- A lift actuator stands on the middle of a 4 mm steel deck between two upright cheeks. This part carries its thrust sideways to the cheeks.
- Datum: the deck's underside, midway between the two cross tubes that it is bolted to at y = ±88; y forward.
- Cheeks: inner faces 338 mm apart; at this spot they reach about 130 mm below the deck.
- The actuator's two lugs stand on the deck 10.5 to 16.5 mm either side of the middle. They reach back past its rear edge and hold the foot pin at y = −148, 32 mm above the datum.
- Room fore and aft: a cross tube's rear face is at y = −107, and a swinging link comes forward to y = −126.
- Load: 12 kN of thrust, of which up to 9.9 kN points straight down at the top of the stroke, with 6.8 kN forward.
- Lives outdoors, in rain and mud.
- 100 a year.

The deck alone is a 4 mm plate over a 338 mm span, so the load needs depth under it. The rib's middle stands at y = −115, so the foot pin overhangs it by 33 mm, and the lugs pry against the rear cross tube's bolts. The forward thrust, 30 mm above the middle of the deck's plate, eases that a little. The rib bears up to (9.9 × 60 − 6.8 × 30) / 27 = 14.4 kN. Half of that acts 155 mm from each cheek, which makes 1116 N m.

A flat bar on edge is enough. I laser-cut it from 6 mm S355, 338 mm long and 60 mm deep. Its section modulus is 6 × 60² / 6 = 3600 mm³, so the stress is 310 MPa even if deck and end welds give no help; the steel yields at 355. Half the thickness would double that and fail.

It is welded under the deck and to both cheeks. At 6 mm thick it passes between tube and link without a bend. It is powder coated together with deck and cheeks. The outline is broken by 0.3 mm on both sides, since the coat runs thin on a sharp laser edge.

The part in CadQuery (millimetres):

```python
"""Deck rib."""

import cadquery as cq

THICK = 6
EDGE_BREAK = 0.3  # plates too long for the tumbler have their cut edges brushed to this
TOWER_HALF = 169
RIB_H = 60


def make_deck_rib(edge=EDGE_BREAK):
    """Takes the actuator's thrust across to the cheeks. Origin in the middle of its top edge, on the front face, with y up and z to the rear; under the deck that face stands at y = -112."""
    rib = cq.Workplane("XY").center(0, -RIB_H / 2).rect(2 * TOWER_HALF, RIB_H).extrude(THICK)
    if edge:
        rib = rib.faces("|Z").edges().chamfer(edge)
    return rib


result = make_deck_rib()
```
